A pair of these upright fore-and-aft plates forms the spine of a paper quadcopter and carries its flight electronics without play. y runs rearward from the rotors' middle; heights are from the floor.

Crossing 1 mm plates, gripping in their own slots:
- From below, stopping 22 mm up: y −35.65, −24.3, 16.3, 45. At y 35.65 one stops 17.5 mm up and does not grip.
- From above, stopping 24 mm up: y −45.
- Head plate, 25 mm up, from the front to y −58.3.
- From behind: tie, 35 mm up, to y 9; abdomen, 48 mm up, to −34.5; wing, 55.8 mm up at −34.5, rising 10° rearward.

A plain 1 mm tray lies 28 mm up, from y −22.5 to 14.5. The circuit board hangs below it, y −19 to 11, above a deck 13 mm up. The battery lies under the deck; its rubber band, 1.5 mm thick when slack, needs an anchor behind y 17, and each strand pulls down on it with 1.6 N. 6,000 a year.

The board has to pass through the wall, so I cut an arch from y −20 to 12, up to 28.5 mm. That leaves 1 mm at each end of the board.

The tray has no slots of its own, so here the wall must grip. At each end of the arch a slot 2.5 mm deep narrows to 0.85 mm and pinches the 1 mm tray, which keeps the gyro from rattling. All other slots are plain: those neighbours grip, except the one at y 35.65, which only sits in its slot.

The band's anchor is a hook cut into the wall itself. A 1.0 mm way leads up from the lower edge, over a post and down to a 1.6 mm seat at y 19.8. The band pulls down into the seat, and the way in is narrower than the slack band, so it does not fall out during a battery change.

The wall is 1 mm card, laser-cut, which makes the hook and arch free of tooling. It has a tall post for wing and abdomen, a rounded rib for the head, and windows to save weight.

The model, in build123d:

```python
"""Inner wall, drawn lying flat: x here is the craft's y, and y here is the height from the floor."""

import math
from build123d import *

T = 1.0  # board, green on both faces, so a left piece is the right one turned over
SLOT = T  # guides the board without drag
THROAT, THROAT_L, THROAT_RAMP = 0.85, 1.5, 0.5  # the end of a gripping slot pinches the other plate by 0.15
LEAD_IN = 0.4  # chamfer at each slot's mouth
MOTOR_D = 8.5
POCKET_GRIP = 0.15  # on the can, between the two cross strips
POCKET_Y = MOTOR_D - POCKET_GRIP + T
CROSS_Y = 45
INNER_Y = CROSS_Y - POCKET_Y
FRAME_LOW = 13
LAP = 22  # height at which crossing slots stop on each other
FRONT_LAP = 24
NOTCH_LOW = 17.5
BAY_Y, BAY_HALF = -4, 19.8  # middle and half length of the battery bay
BAY_FRONT, BAY_REAR = BAY_Y - BAY_HALF, BAY_Y + BAY_HALF
FRONT_BULKHEAD_Y = BAY_FRONT - T / 2
REAR_BULKHEAD_Y = BAY_REAR + T / 2
TOP_TIE_Z, TOP_TIE_LAP = 35, 9
BODY_TOP, BODY_REAR = 41.5, 17
TAIL_TOP, TAIL_END = 34, 65
POST_FRONT, POST_REAR, POST_TOP, POST_LAP = -44.3, -25, 58.7, -34.5
PORT_D, PORT = 9, (-33.6, 36.7)
BOARD_ARCH_HALF = 16  # room for the flight board in the inner walls
HEAD_Z = 25
INNER_RIB_LAP = -58.3
ABDOMEN_Z = 48
WING_RISE = 10
WING_Z = 55.8
TRAY_Z = 28
TRAY_LAP = 2.5
HOOK, HOOK_SEAT_D, HOOK_R, HOOK_RISE = (19.8, 15.8), 1.6, 1.75, 1.2  # in the inner walls; the way in is narrower than the slack band


def outline(*path):
    """A flat face. (x, y) is a corner, (x, y, r) a rounded corner, and a list holds the points of a curve between two corners."""
    corners = [(k, p) for k, p in enumerate(path) if isinstance(p, tuple)]
    with BuildSketch() as sketch:
        with BuildLine():
            for (k, a), (_, b) in zip(corners, corners[1:] + corners[:1]):
                between = path[(k + 1) % len(path)]
                if isinstance(between, tuple):
                    Line(a[:2], b[:2])
                elif len(between) == 1:
                    ThreePointArc(a[:2], between[0], b[:2])
                else:
                    Spline(a[:2], *between, b[:2])
        make_face()
        for _, p in corners:
            if len(p) == 3:
                fillet(sketch.vertices().sort_by_distance(p[:2])[0], p[2])
    return sketch.sketch


def slot(x, y, toward, length, grips=True):
    """A slot that stops at x, y and opens in the direction toward (degrees), with a lead-in at its mouth and, if it grips, a throat at its end."""
    end = [(0, THROAT / 2), (THROAT_L, THROAT / 2), (THROAT_L + THROAT_RAMP, SLOT / 2)] if grips else [(0, SLOT / 2)]
    side = [*end, (length - LEAD_IN, SLOT / 2), (length, SLOT / 2 + LEAD_IN), (length + 1, SLOT / 2 + LEAD_IN)]
    return Location((x, y), toward) * outline(*[(u, -v) for u, v in side], *side[::-1])


def card(profile):
    """A plate of one board's thickness, about its middle plane."""
    with BuildPart() as plate:
        extrude(profile, T / 2, both=True)
    return plate.part


def wall(rib, windows, rib_lap, inner_rear_lap):
    """The wall before arch, tray slots and hook are cut, in y and z: body, wing post and tail, with a rib of the head in front. The plates that cross it in these slots do the gripping, except at INNER_Y."""
    rise = math.tan(math.radians(WING_RISE))
    neck = rib[0][1]
    with BuildSketch() as profile:
        add(outline((CROSS_Y + 2, FRAME_LOW), [(59, 21)], (TAIL_END, TAIL_TOP, 1), (BODY_REAR, TAIL_TOP), (BODY_REAR, BODY_TOP, 1), (POST_REAR, BODY_TOP),
                    (POST_REAR, POST_TOP + (POST_REAR - POST_FRONT) * rise, 1), (POST_FRONT, POST_TOP, 1.5), (POST_FRONT, neck - 1), *rib))
        for window in windows:
            add(outline(*window), mode=Mode.SUBTRACT)
        add(outline((48.5, 16.8, 0.8), [(57, 23)], (61.8, 31.5, 0.8), (48.5, 31.5, 1)), mode=Mode.SUBTRACT)  # tail window
        with Locations(PORT):
            Circle(PORT_D / 2, mode=Mode.SUBTRACT)
        with Locations((-CROSS_Y, FRONT_LAP)):  # front strip
            Rectangle(SLOT, neck - FRONT_LAP + 1, align=(Align.CENTER, Align.MIN), mode=Mode.SUBTRACT)
        for y in (-INNER_Y, FRONT_BULKHEAD_Y, REAR_BULKHEAD_Y, CROSS_Y):
            add(slot(y, LAP, -90, LAP - FRAME_LOW, grips=False), mode=Mode.SUBTRACT)
        add(slot(INNER_Y, inner_rear_lap, -90, inner_rear_lap - FRAME_LOW, grips=False), mode=Mode.SUBTRACT)
        add(slot(rib_lap, HEAD_Z, 180, rib_lap - rib[-3][0], grips=False), mode=Mode.SUBTRACT)  # head plate
        add(slot(TOP_TIE_LAP, TOP_TIE_Z, 0, BODY_REAR - TOP_TIE_LAP, grips=False), mode=Mode.SUBTRACT)
        add(slot(POST_LAP, ABDOMEN_Z, 0, POST_REAR - POST_LAP, grips=False), mode=Mode.SUBTRACT)
        add(slot(POST_LAP, WING_Z, WING_RISE, (POST_REAR - POST_LAP) / math.cos(math.radians(WING_RISE)), grips=False), mode=Mode.SUBTRACT)
    return profile.sketch


def band_hook():
    """A way up from the wall's lower edge, over a post and down to the seat of the cell's band."""
    y, z = HOOK
    crest = z + HOOK_RISE
    with BuildSketch() as hook:
        with Locations((y + HOOK_R, crest)):
            Circle(HOOK_R + SLOT / 2)
            Circle(HOOK_R - SLOT / 2, mode=Mode.SUBTRACT)
            Rectangle(4 * HOOK_R, 2 * HOOK_R, align=(Align.CENTER, Align.MAX), mode=Mode.SUBTRACT)
        add(slot(y + 2 * HOOK_R, crest, -90, crest - FRAME_LOW, grips=False))
        with Locations(HOOK):
            Rectangle(SLOT, HOOK_RISE, align=(Align.CENTER, Align.MIN))
            Circle(HOOK_SEAT_D / 2)
    return hook.sketch


rib = [(-CROSS_Y, 36.5), [(-50.5, 40.8), (-57.5, 42.6), (-65, 39.6), (-70.2, 32.5)], (-71.6, HEAD_Z), [(-67.6, 16.6)], (-57, FRAME_LOW)]
windows = [[(-67.6, 29.2, 1), (-51.6, 29.2, 1.5), [(-49.7, 33.6)], (-52.8, 38.3, 2.5), [(-62.4, 36.8)]],
           [(-66, 21.4, 0.8), [(-60, 17.6)], (-50, 16.8, 1.5), (-50, 21.4, 1.5)]]
with BuildSketch() as profile:
    add(wall(rib, windows, INNER_RIB_LAP, NOTCH_LOW))
    with Locations((BAY_Y, FRAME_LOW)):  # arch round the flight board
        Rectangle(2 * BOARD_ARCH_HALF, 2 * (TRAY_Z + T / 2 - FRAME_LOW), mode=Mode.SUBTRACT)
    for way, toward in ((-1, 0), (1, 180)):  # these pinch the tray's ends
        add(slot(BAY_Y + way * (BOARD_ARCH_HALF + TRAY_LAP), TRAY_Z, toward, TRAY_LAP), mode=Mode.SUBTRACT)
    add(band_hook(), mode=Mode.SUBTRACT)

result = card(profile.sketch)
```
